A wheeled frame of 38 mm square steel tube, 2 mm thick, carries an incubator. Each castor's threaded stem passes up through the tube and is tightened into a nut above it. This part keeps that tightening from crushing the tube.

- Stem: 7.94 mm diameter, through 8.5 mm holes in both walls.
- The tube is 34 mm high inside. The part enters from the open end, 26 mm from the holes, and stays in place for good.
- Clamping force: about 5 kN, from 8 N m on the stem.
- Castor load: up to 115 kg.
- Washed floors; the frame is painted after assembly.
- 12,000 a year.

Without support, 5 kN in the middle of a 34 mm span can dent a 2 mm wall, so the force needs a column between the walls. A length of round tube around the stem does that.

I take S235, which welds to the frame, in 12 mm tube with a 1.5 mm wall. Its section is 49.5 mm², so the clamping force gives about 100 MPa, under half the yield. The castor's 1,130 N adds at most 23 MPa. The 9 mm bore leaves 0.5 mm all round the stem, enough to find the nut above.

The length is 33.5 mm. The missing 0.5 mm lets the piece slide into raw tube, and the weld bridges it. At 12,000 a year, a saw cut from stock tube is all the shaping it gets.

The part in build123d (millimetres):

```python
"""Sleeve."""

from build123d import *

RAIL = 38
RAIL_WALL = 2
SLEEVE_D, SLEEVE_WALL = 12, 1.5  # keeps the stem from crushing the rail
SLEEVE_L = RAIL - 2 * RAIL_WALL - 0.5  # slides into the raw tube, and the weld bridges the play


def turned(profile, bore=0):
    with BuildPart() as part:
        with BuildSketch(Plane.XZ):
            Polygon((bore / 2, profile[0][1]), *profile, (bore / 2, profile[-1][1]), align=None)
        revolve(axis=Axis.Z)
    return part.part


d = SLEEVE_D
bore = SLEEVE_D - 2 * SLEEVE_WALL
length = SLEEVE_L

result = turned([(d / 2, 0), (d / 2, length)], bore)
```
